- Clamps a ball bearing on a hollow steel shaft, and is also one rubbing face of the friction brake beside it.
- Datum: the bearing's side face. Its inner ring is 17 x 19.9; the shield and outer ring beside it stand still.
- Shaft thread: 16 x 0.75, from 1.0 to 5.7 off the datum.
- Brake washer: acetal, 17.8 bore, 21.6 across, 3.5 thick, its near face 3.0 off the datum. Six lobes, 24.9 across, hold it in flutes of the surrounding bore. It has to be centred while the shaft is pushed into the housing.
- Surrounding bore: 23.2, stationary.
- Load: up to 619 N from the brake springs, and 1.2 N m of drag in either direction.
- Salt air gets in; 600 a year.

One part does two jobs 3 mm apart, so its two ends differ. Toward the bearing, a 19.2 boss stands 0.3 proud and touches only the inner ring; the rest of the nut keeps clear of the shield. Toward the brake, a flat 22.6 flange covers the washer's 21.6 round, though not the tips of its lobes, and still turns freely in the 23.2 bore.

Past that face a 17.6 pilot, 1.5 long, enters the washer and centres it within 0.1. It also lengthens the thread, which engages over 3.5 mm. Between boss and flange are two flats, 20 apart, for a spanner.

Stainless 303 cuts well on the lathe. It resists salt less than 316 does, which is accepted here, where only air gets in. The nut is turned on the bar's end, the flats are milled, and the rubbing face is turned last, in a collet. Since the drag also acts in the loosening direction, the thread gets thread locker.

The model, in CadQuery:

```python
"""Bearing nut. Clamps the front bearing on the shaft. Its flat face, z = 0, is one of the two friction faces; the bearing's side face is z = 3."""

import cadquery as cq

LEAD_IN = 0.3
NUT_THREAD = 16
BRAKE_D, BRAKE_FLANGE_T = 22.6, 1.2
BEARING_NUT_T, NUT_BOSS_D, NUT_BOSS, NUT_FLATS = 3, 19.2, 0.3, 20
NUT_PILOT_D, NUT_PILOT_L = 17.6, 1.5  # centres the friction washer on its way into the housing

flats = (
    cq.Workplane("XY")
    .circle(BRAKE_D / 2)
    .extrude(BEARING_NUT_T - NUT_BOSS)
    .intersect(cq.Workplane("XY").rect(NUT_FLATS, 2 * BRAKE_D).extrude(BEARING_NUT_T))
)

nut = (
    cq.Workplane("XY")
    .circle(BRAKE_D / 2)
    .extrude(BRAKE_FLANGE_T)
    .union(flats)
    .union(cq.Workplane("XY").circle(NUT_BOSS_D / 2).extrude(BEARING_NUT_T))
    .union(cq.Workplane("XY").circle(NUT_PILOT_D / 2).extrude(-NUT_PILOT_L))
    .faces("<Z")
    .edges()
    .chamfer(LEAD_IN)
    .faces(">Z")
    .workplane(origin=(0, 0, 0))
    .hole(NUT_THREAD)
)

result = nut
```
